Please design the windscreen of a small toy rover: a cap on the nose that glows when a lamp behind it lights.

Datum: the middle of the nose slope's top edge, with x down the slope and y across. The slope falls at 32.7° and is 21.6 mm long. It is flat over 35 mm of width at the top and 42 mm at the foot. Above the datum the shell runs on as a small ledge and a bevel, up to the roof's edge at x −7.2, 0.7 mm below the slope's plane.

The shell is 1.8 mm thick. It has a light window about 12 mm wide, from the bevel down to about x 14, and two slots, 3.8 along x by 2.6, at x 15, y ±9, with free room behind. A trim block sits on your outer face with two 2 mm pegs, 1.8 mm long, at x 0.6, y ±5.5.

Indoor use, with children's fingers picking at it. 100,000 a year.

One lamp has to light the whole cap, so the material must scatter light and still be tough. A milky polycarbonate does both, and moulding gives the faceted shape in one shot.

The cap stands 3.3 mm proud of the slope with a 1.3 mm wall. It widens from 20 mm at the top to 29 mm at the foot, so it covers the light window and both slots. Its underside is cut to the slope, the ledge and the bevel, so no gap shows. The outer edges are rounded by 0.7 mm and the sides lean in, which leaves nails little to pull on.

Two 2.4 mm pegs pass through the slots and are formed hot into heads 4.4 mm across and 0.9 high. The heads are wider than the slots, and no screw is needed. The pegs are moulded 3.0 mm longer than the shell needs, which is the volume of a head.

Two 2.05 mm holes through the outer wall take the trim block's pegs.

CAD program (build123d, mm):

```python
"""Windscreen."""

from functools import cache
from math import atan2, degrees
from build123d import *

WALL = 1.8
WHEELBASE = 48
AXLE_X = WHEELBASE / 2
SEAM_Z = 25
CREASE_Z = 29.6
LEDGE_Z = 43.7
ROOF_Z = 47
ROOF_REAR_X, ROOF_FRONT_X, ROOF_Y = -39, 33, 23.1
SKIRT_Y, CREASE_Y = 29.5, 29.2
TAIL_X, TAIL_TOP, TAIL_Y, TAIL_CORNER_X = -42.3, (-42, 40.3), 25.8, -39.7
CAB_X, CAB_Y = 37.5, 27.2  # front face of the cab, and its half width there
SLOPE_TOP, SLOPE_FOOT, BEAK_X, BEAK_Y = (39.4, LEDGE_Z), (57.6, 32), 61.7, 17
NOSE_TOP_Y, NOSE_CREASE, NOSE_Y, NOSE_CORNER_X = 20.2, (22.5, 30.6), 22.7, 56.6
BEVEL_TOP_Y, BEVEL_FOOT_Y, BEVEL_CORNER = 17.7, 21.1, (55.8, 22.5, 30.6)
SLOPE = degrees(atan2(SLOPE_TOP[1] - SLOPE_FOOT[1], SLOPE_FOOT[0] - SLOPE_TOP[0]))
ON_SLOPE = Location((SLOPE_TOP[0], 0, SLOPE_TOP[1]), (0, SLOPE, 0))
SCREEN_H, SCREEN_WALL = 3.3, 1.3
SCREEN_FOOT = ((-6.6, 10.1), (21.2, 14.7))  # x and half width, at each end
SCREEN_TOP = ((-4.2, 9.7), (18.8, 13.3))
SCREEN_PEG, SCREEN_PEG_D, STAKE_D, STAKE_H = (15, 9), 2.4, 4.4, 0.9
BLOCK_X = 0.6
BLOCK_PEG_Y = 5.5
BLOCK_PEG_D = 2
SIDES = (1, -1)


def level(z):
    return Plane.XY.offset(z)


def both(x, y):
    return [(x, y), (x, -y)]


def discs(plane, centres, diameter, stretch=0):
    """Circles, or slots that are longer by stretch along x."""
    with BuildSketch(plane) as sketch:
        with Locations(*centres):
            if stretch:
                SlotCenterToCenter(stretch, diameter)
            else:
                Circle(diameter / 2)
    return sketch.sketch


def across(a, b):
    """A facet that runs across the body, through two points (x, z)."""
    return (a[0], 0, a[1]), (b[0], 0, b[1]), (a[0], 1, a[1])


def along(a, b):
    """A facet that runs along the body, through two points (y, z)."""
    return (0, *a), (0, *b), (1, *a)


def facet_plane(corners, inside):
    """The plane through three corners, facing away from a point inside; its x runs from the first corner to the second."""
    a, b, c = map(Vector, corners)
    normal = (b - a).cross(c - a).normalized()
    return Plane(a, x_dir=b - a, z_dir=normal if normal.dot(a - Vector(inside)) > 0 else -normal)


def faceted(facets, inside, inset=0, twin=True):
    """The convex body that the facets (and their mirror images) enclose, set in by inset."""
    with BuildPart() as body:
        Box(240, 240, 240)
        for corners in facets:
            for side in SIDES if twin and abs(facet_plane(corners, inside).z_dir.Y) > 0.001 else (1,):
                plane = facet_plane([(x, side * y, z) for x, y, z in corners], inside)
                split(bisect_by=plane.offset(-inset), keep=Keep.BOTTOM)
    return body.part


UPPER_SIDE = along((CREASE_Y, CREASE_Z), (ROOF_Y, ROOF_Z))
LOWER_SIDE = along((SKIRT_Y, SEAM_Z), (CREASE_Y, CREASE_Z))
NOSE_SIDE = along(NOSE_CREASE, (NOSE_TOP_Y, LEDGE_Z))
NOSE_FRONT = across((BEAK_X, SEAM_Z), SLOPE_FOOT)


@cache
def upper_form(inset=0, radius=0):
    """Cab and nose as one solid, which runs on below the seam; radius rounds their edges."""
    lean = SKIRT_Y - CREASE_Y
    cab = (
        across((0, ROOF_Z), (1, ROOF_Z)), across((0, 0), (1, 0)), UPPER_SIDE, LOWER_SIDE,
        across((ROOF_REAR_X, ROOF_Z), TAIL_TOP), across(TAIL_TOP, (TAIL_X, SEAM_Z)),
        ((TAIL_X, TAIL_Y, SEAM_Z), (TAIL_CORNER_X, SKIRT_Y, SEAM_Z), (TAIL_TOP[0], TAIL_Y - lean, TAIL_TOP[1])),
        across((ROOF_FRONT_X, ROOF_Z), (CAB_X - lean, LEDGE_Z)), across((CAB_X - lean, LEDGE_Z), (CAB_X, SEAM_Z)),
        ((ROOF_FRONT_X, ROOF_Y, ROOF_Z), (ROOF_FRONT_X, CREASE_Y, CREASE_Z), (CAB_X, CAB_Y - lean, CREASE_Z)),
        ((ROOF_FRONT_X, SKIRT_Y, SEAM_Z), (ROOF_FRONT_X, CREASE_Y, CREASE_Z), (CAB_X, CAB_Y, SEAM_Z)),
    )
    nose = (
        across((0, LEDGE_Z), (1, LEDGE_Z)), across((0, 0), (1, 0)), across((AXLE_X, 0), (AXLE_X, 1)),
        across(SLOPE_TOP, SLOPE_FOOT), NOSE_FRONT, NOSE_SIDE, along((NOSE_Y, SEAM_Z), NOSE_CREASE),
        ((SLOPE_TOP[0], BEVEL_TOP_Y, LEDGE_Z), (SLOPE_FOOT[0], BEVEL_FOOT_Y, SLOPE_FOOT[1]), BEVEL_CORNER),
        ((BEAK_X, BEAK_Y, SEAM_Z), (NOSE_CORNER_X, NOSE_Y, SEAM_Z), (SLOPE_FOOT[0], BEVEL_FOOT_Y, SLOPE_FOOT[1])),
    )
    with BuildPart() as form:
        for facets, inside in ((cab, (0, 0, 30)), (nose, (45, 0, 30))):
            with BuildPart():
                add(faceted(facets, inside, inset + radius))
                if radius:
                    offset(amount=radius)
    return form.part


def screen_form(inset=0):
    (x0, w0), (x1, w1) = SCREEN_FOOT
    (t0, v0), (t1, v1) = SCREEN_TOP
    facets = (across((0, SCREEN_H), (1, SCREEN_H)), across((0, -6), (1, -6)), across((x0, 0), (t0, SCREEN_H)), across((x1, 0), (t1, SCREEN_H)),
              ((x0, w0, 0), (x1, w1, 0), ((t0 + t1) / 2, (v0 + v1) / 2, SCREEN_H)))
    return faceted(facets, (5, 0, 0), inset)


@cache
def make_windscreen(staked=True):
    """Milky, translucent cap on the nose's slope. Its two pegs pass through the shell and are heat-staked inside."""
    tail = STAKE_H * (STAKE_D / SCREEN_PEG_D) ** 2
    with BuildPart() as screen:
        add(screen_form())
        fillet(screen.edges().filter_by(lambda e: e.center().Z > -3), 0.7)
        split(bisect_by=Plane.YZ.offset(SCREEN_FOOT[1][0] - 0.4), keep=Keep.BOTTOM)
        add(screen_form(SCREEN_WALL), mode=Mode.SUBTRACT)
        add(ON_SLOPE.inverse() * upper_form(), mode=Mode.SUBTRACT)
        extrude(discs(level(SCREEN_H - SCREEN_WALL), both(*SCREEN_PEG), SCREEN_PEG_D), -(SCREEN_H - SCREEN_WALL + WALL + (0 if staked else tail)))
        if staked:
            extrude(discs(level(-WALL), both(*SCREEN_PEG), STAKE_D), -STAKE_H)
        extrude(discs(level(SCREEN_H), both(BLOCK_X, BLOCK_PEG_Y), BLOCK_PEG_D + 0.05), -SCREEN_WALL, mode=Mode.SUBTRACT)
    return screen.part


result = make_windscreen()
```
